- One of two parallel strips on which cartons stand on a vehicle's deck.
- Datum: middle of a 1320 mm long rail, 50 mm wide, that runs below it.
- Rests on six spacers, each 24 mm along the rail and 50 mm across, at −550, −350, −150, 50, 250 and 450 mm. One M6 screw goes down through each into the rail.
- Cross bars bolt on top at ±510 mm with M6 nuts for an 8 mm slot. Users also move these bars along, so the nuts must slide past the spacer screws.
- Carton ends overlap the strip by 33 mm, and nothing may stand above its top.
- Load: 736 N, at worst all between two spacers.
- Cartons and hands slide over it; wet fruit and damp air.
- 200 a year.

The sliding nuts call for a slot along the top, and the holding-down screws have to disappear beneath it. I use a 50 x 15 mm profile in 6063-T6, with an 8 mm slot 10 mm deep and a hollow chamber on each side. It is sawn to 1320 mm.

At each spacer a 15 mm bore opens the slot's lips so that the screw head can pass. The 5 mm floor below is countersunk to 14 mm, and the head lies within it, out of the nuts' way.

With all 736 N in the middle of one 200 mm bay, bending is 37 N m, about 30 MPa. The last spacer is at 450 mm, so that end overhangs by almost 200 mm; it is no place to stand. The edges of the sawn ends and holes are broken for hands and cartons, and the strip is anodised.

CAD program (CadQuery, mm):

```python
"""Deck strip."""

import cadquery as cq

HULL_X = 660
RAIL = 50
SPACERS = [-550 + 200 * k for k in range(6)]
STRIP_H, STRIP_SLOT, STRIP_LIP, STRIP_DEEP = 15, 8, 3, 10
PROFILE_CORNER = 2  # of strips and cross bars
STRIP_COUNTERBORE = 15
STRIP_COUNTERSINK = 14
CLEAR = {3: 3.4, 4: 4.5, 5: 5.5, 6: 6.6, 8: 9, 10: 11}


def t_slot(face, slot, lip, deep, wide, root):
    """A T-slot in the face at y = face."""
    half = [(slot / 2, face + 1), (slot / 2, face - lip), (wide / 2, face - lip), (wide / 2, face - deep + (wide - root) / 2), (root / 2, face - deep)]
    return cq.Workplane("YZ").polyline([(-x, y) for x, y in half] + half[::-1]).close()


hollows = (
    cq.Workplane("YZ", origin=(0, 0, STRIP_H / 2))
    .pushPoints([(-33.5 / 2, 0), (33.5 / 2, 0)])
    .rect(12.5, STRIP_H - 4)
    .extrude(HULL_X, both=True)
    .edges("|X")
    .fillet(1)
)

strip = (
    cq.Workplane("YZ", origin=(0, 0, STRIP_H / 2))
    .rect(RAIL, STRIP_H)
    .extrude(HULL_X, both=True)
    .edges("|X")
    .fillet(PROFILE_CORNER)
    .cut(hollows)
    .cut(t_slot(STRIP_H, STRIP_SLOT, STRIP_LIP, STRIP_DEEP, 17, 16).extrude(HULL_X, both=True))
)

points = [(x, 0) for x in SPACERS]
strip = (
    strip.copyWorkplane(cq.Workplane("XY", origin=(0, 0, STRIP_H)))
    .pushPoints(points)
    .circle(STRIP_COUNTERBORE / 2)
    .cutBlind(-STRIP_DEEP)  # lets the screw's head through the lips
    .copyWorkplane(cq.Workplane("XY", origin=(0, 0, STRIP_H - STRIP_DEEP)))
    .pushPoints(points)
    .cskHole(CLEAR[6], STRIP_COUNTERSINK, 90)
)

result = strip
```
